This toothed pulley drives the input of the reducer that rolls a robot's forearm. The input is a hollow shaft, 30 mm in diameter, with a key 4 mm wide that stands 1.5 mm proud; 17 mm of it projects.

A motor sits 42 mm to one side. Its pulley has 36 teeth for a 6 mm wide HTD 3M belt and one flange, 39 mm in diameter, on the edge toward the motor. The belt comes in hung on that pulley, and has to slip on to ours from the motor's side. The belt's length can follow your tooth count. Fixed posts pass 30 mm from our axis.

Peak torque at the shaft is 0.8 N m, at up to 4,500 rpm. The space is closed and dry. One per robot, 150 robots a year.

The thick shaft decides the tooth count. With the motor's 36 teeth, the grooves would reach down to a radius of 15.5 mm, while the keyway goes up to 16.8. I take 44 teeth: the groove bottoms lie at 19.3 mm, leaving 2.5 mm over the keyway. The drive also gains a reduction of 44:36.

There is one flange, 47 mm across, on the reducer's side. The other side is open, so the belt slips on with the motor. The motor's pulley guides the belt's other edge. Two flanges in one plane would overlap, since 23.5 + 19.5 mm exceeds the 42 mm between the shafts.

The toothed face is 7 mm for the 6 mm belt. An M3 set screw opposite the key holds the pulley along the shaft. It sits in a groove and ends below the bottom, so the belt passes over it.

At 0.8 N m the belt pulls only 38 N, so 6061 is strong enough. It is turned, and the teeth are milled.

The part in CadQuery (millimetres):

```python
"""J4 reducer pulley."""

import math
import cadquery as cq

KEY_WIDTH, KEY_HIGH, KEY_ROOM = 4, 1.5, 0.3
BELT_OFFSET, BELT_DEPTH, BELT_ROOT, BELT_TIP, BELT_FACE = 0.38, 1.3, 0.92, 0.3, 7
HTD_FLANK = 7  # degrees
PITCH, TEETH, BORE, SCREW = 3, 44, 30, 3
PULLEY_FLANGE, PULLEY_RIM, PULLEY_STOCK = 1.8, 2.5, 0.15
LEAD_IN = 0.3

r = round(PITCH * TEETH / math.tau - BELT_OFFSET, 2)


def tooth_groove():
    """The groove on +X, anticlockwise: points, each with the radius of the arc that ends there; the root's is negative."""
    lean = math.radians(HTD_FLANK)
    along, off = cq.Vector(math.cos(lean), math.sin(lean)), cq.Vector(-math.sin(lean), math.cos(lean))
    root = cq.Vector(r - BELT_DEPTH + BELT_ROOT, 0)
    foot = root + off * (BELT_ROOT + BELT_TIP)
    reach = math.sqrt(foot.dot(along) ** 2 + (r - BELT_TIP) ** 2 - foot.Length ** 2) - foot.dot(along)
    tip = foot + along * reach  # the centre of the tip's radius
    side = [root + off * BELT_ROOT, tip - off * BELT_TIP, tip.normalized() * r]
    points = [(p.x, -p.y) for p in side[::-1]] + [(p.x, p.y) for p in side]
    return list(zip(points, (r, BELT_TIP, 0, -BELT_ROOT, 0, BELT_TIP)))


def turn(point, k):
    """The point, k teeth further round."""
    (x, y), a = point, math.tau * k / TEETH
    return x * math.cos(a) - y * math.sin(a), x * math.sin(a) + y * math.cos(a)


# turned blank
blank_r, back = r + PULLEY_STOCK, -PULLEY_FLANGE
rim_r = round(2 * (blank_r + PULLEY_RIM)) / 2
wheel = (
    cq.Workplane("XZ")
    .polyline([
        (rim_r, back),
        (rim_r, -0.5),
        (blank_r + 0.85, 0),
        (blank_r, 0),
        (blank_r, BELT_FACE - 0.4),
        (blank_r - 0.4, BELT_FACE),
        (BORE / 2 + LEAD_IN, BELT_FACE),
        (BORE / 2, BELT_FACE - LEAD_IN),
        (BORE / 2, back + LEAD_IN),
        (BORE / 2 + LEAD_IN, back),
    ])
    .close()
    .revolve(360, (0, 0), (0, 1))
)

# teeth
groove = tooth_groove()
waste = cq.Workplane("XY").circle(r + PULLEY_RIM).moveTo(*turn(groove[-1][0], -1))
for k in range(TEETH):
    for point, radius in groove:
        end = turn(point, k)
        waste = waste.radiusArc(end, -radius) if radius else waste.lineTo(*end)
wheel = wheel.cut(waste.close().extrude(BELT_FACE))

# keyway
keyway = cq.Workplane("XY", origin=(0, 0, -5)).box(
    BORE / 2 + KEY_HIGH + KEY_ROOM, KEY_WIDTH, 25, centered=(False, True, False)
)
wheel = wheel.cut(keyway)

# set screw
screw = cq.Workplane("YZ", origin=(0, 0, BELT_FACE / 2)).circle(SCREW / 2).extrude(-r - 0.5)
result = wheel.cut(screw)
```
